A hollow post holds a robot's cable conduit upright on the powder-coated roof of its base, and this ring lies between the two. From the post's axis at roof level, the post has a 42 mm shoulder and below it a spigot 12 mm long, threaded M32 × 1.5 but for a relief in its first 3 mm; the roof ends 21 mm behind the axis, and a panel beyond it adds 4 mm. At least 7 mm of the spigot must stay in the roof's thread, the moving conduit tugs at the post, and 200 rings are needed a year.

The ring spreads the post's clamping force on the coated roof and gives the post a wider foot against the conduit's tugs. An outside of 46 mm fits the place without passing the panel: it overhangs the roof's end by 2 mm and ends within the panel's thickness.

It is 4 mm thick. That swallows the spigot's 3 mm relief, so only threaded length enters the roof, and 8 mm of it remain. A ring of 6 mm would leave too little.

The bore is 32.5 mm, which slips over the thread. The upper outer edge has a 2 mm chamfer that brings the diameter down to the post's 42 mm, so no ledge is left to gather dust. It is turned from aluminium tube, parted off, faced and powder coated like the roof. The other edges are broken by 0.3 mm.

The part in build123d (millimetres):

```python
"""Post ring."""

import math
from build123d import *

DRILL_POINT = 140
UP = 1
BELOW = (Align.CENTER, Align.CENTER, Align.MAX)
POST_THREAD = 32
POST_RING = (46, 4)


def drill(*tables, on=Plane.XY):
    """Cuts the holes out of the part that is being built."""
    for holes in tables:
        mouths = [on.location * Location((x, y, holes.z), (180 * (holes.way == UP), 0, 0)) for x, y in holes.spots]
        with Locations(*mouths):
            Cylinder(holes.d / 2, holes.depth, align=BELOW, mode=Mode.SUBTRACT)
            if holes.thread:
                Cylinder(holes.thread / 2, holes.thread_depth, align=BELOW, mode=Mode.SUBTRACT)
            if holes.counterbore:
                Cylinder(holes.counterbore / 2, holes.counterbore_depth, align=BELOW, mode=Mode.SUBTRACT)
            if holes.ream:
                Cylinder(holes.ream / 2, holes.ream_depth, align=BELOW, mode=Mode.SUBTRACT)
            if holes.countersink:
                Cone(0, holes.countersink / 2, holes.countersink / 2, align=BELOW, mode=Mode.SUBTRACT)
            if holes.blind:
                with Locations((0, 0, -holes.depth)):
                    Cone(0, holes.d / 2, holes.d / 2 / math.tan(math.radians(DRILL_POINT / 2)), align=BELOW, mode=Mode.SUBTRACT)


def corners(profile):
    """The (radius, z) corners of a turned section that is given as (diameter, z) or (diameter, z, chamfer)."""
    points, out = [Vector(p[0] / 2, p[1]) for p in profile], []
    for k, (here, given) in enumerate(zip(points, profile)):
        neighbours = (points[k - 1], points[(k + 1) % len(points)])
        out += [here + (other - here).normalized() * given[2] for other in neighbours] if len(given) > 2 else [here]
    return [(p.X, p.Y) for p in out]


def turned(profile):
    with BuildSketch(Plane.XZ) as section:
        Polygon(*corners(profile), align=None)
    return section.sketch


def turned_part(profile, *tables, grooves=()):
    with BuildPart() as part:
        revolve(turned(profile), axis=Axis.Z)
        for _, d, low, width, outside in grooves:
            revolve(turned([(d, low), (outside + 1, low), (outside + 1, low + width), (d, low + width)]), axis=Axis.Z, mode=Mode.SUBTRACT)
        drill(*tables)
    return part.part


POST_RING_PROFILE = [(POST_THREAD + 0.5, 0, 0.3), (POST_RING[0], 0, 0.3), (POST_RING[0], POST_RING[1], 2), (POST_THREAD + 0.5, POST_RING[1], 0.3)]

result = turned_part(POST_RING_PROFILE)
```
